On our tracked work platform the front idler wheel is moved to tension the rubber track. I need the member that carries its fork and slides in a fixed guide.

Datum: the guide's rear end and the floor of its bore. The bore is 52 × 52 mm with 4 mm corner radii, and its mouth is at x 340. A plate across the rear end, at x 0, carries an M16 push screw at z 26. In working position the screw presses on a 10 mm end plate at x 40 to 50, and the fork's back plate starts at x 429. The idler's axle is at x 556, z 44. Everything must go 35 mm back and 14 mm forward from there.

With the drive at its peak in reverse, the track pulls the axle back with 9.5 kN and down with 2.4 kN. Mud and water get in. We need 120 a year.

This is a strut and a short cantilever in one, so a square hollow section suits it. I take 50 × 50 × 4 in S355, sawn to 379 mm, which just fills the distance from end plate to fork.

In the 52 mm bore it has 2 mm of play in width and in height, so it still slides when dirty. Its 8 mm outer corners clear the bore's 4 mm ones.

Worst is the section at the guide's mouth with the fork 14 mm forward: 2.4 kN × 230 mm = 0.55 kN·m, or 58 MPa on 9.5 cm³. The thrust adds 14 MPa, but as it acts 19 mm above the tube's axis, it also eases the bending. Even there 276 mm of tube stays in the guide. At 35 mm back, the end plate still clears the rear plate by 5 mm.

Both ends are closed by welded plates, so a 5 mm hole in the underside, 40 mm from the rear, vents the tube.

The part in build123d (millimetres):

```python
"""Slide tube. Its origin is its rear end, on its axis: in working position x 50, z 25 from the guide's datum.

SLIDE_X0 and FORK_BACK_X are the machine's own x, which is 290 more than x from the guide's rear end.
"""

from build123d import *

X, Y, Z = Vector(1, 0, 0), Vector(0, 1, 0), Vector(0, 0, 1)
VENT_D = 5
FORK_BACK_X = 719
SLIDE_TUBE = (50, 50, 4)
SLIDE_X0 = 340


def at(x, y, z, up=Z, along=None):
    """A place whose z axis points along up."""
    up = Vector(up)
    return Plane((x, y, z), x_dir=along or (Y if abs(up.X) > 0.99 else X), z_dir=up).location


def bosses(d, spots, way, length, mode=Mode.ADD):
    with Locations(*[at(*p, way) for p in spots]):
        Cylinder(d / 2, length, align=(Align.CENTER, Align.CENTER, Align.MIN), mode=mode)


def holes(d, spots, way, depth):
    bosses(d, spots, way, depth, Mode.SUBTRACT)


def hollow_section(size, plane=Plane.XY):
    """Cold-formed hollow section to EN 10219."""
    w, h, wall = size
    with BuildSketch(plane) as sketch:
        RectangleRounded(w, h, 2 * wall)
        RectangleRounded(w - 2 * wall, h - 2 * wall, wall, mode=Mode.SUBTRACT)
    return sketch.sketch


def vent(x, y, z, way):
    holes(VENT_D, [(x, y, z)], way, 6)


with BuildPart() as p:
    extrude(hollow_section(SLIDE_TUBE, Plane.YZ), FORK_BACK_X - SLIDE_X0)
    vent(40, 0, -SLIDE_TUBE[1] / 2, Z)

result = p.part
```
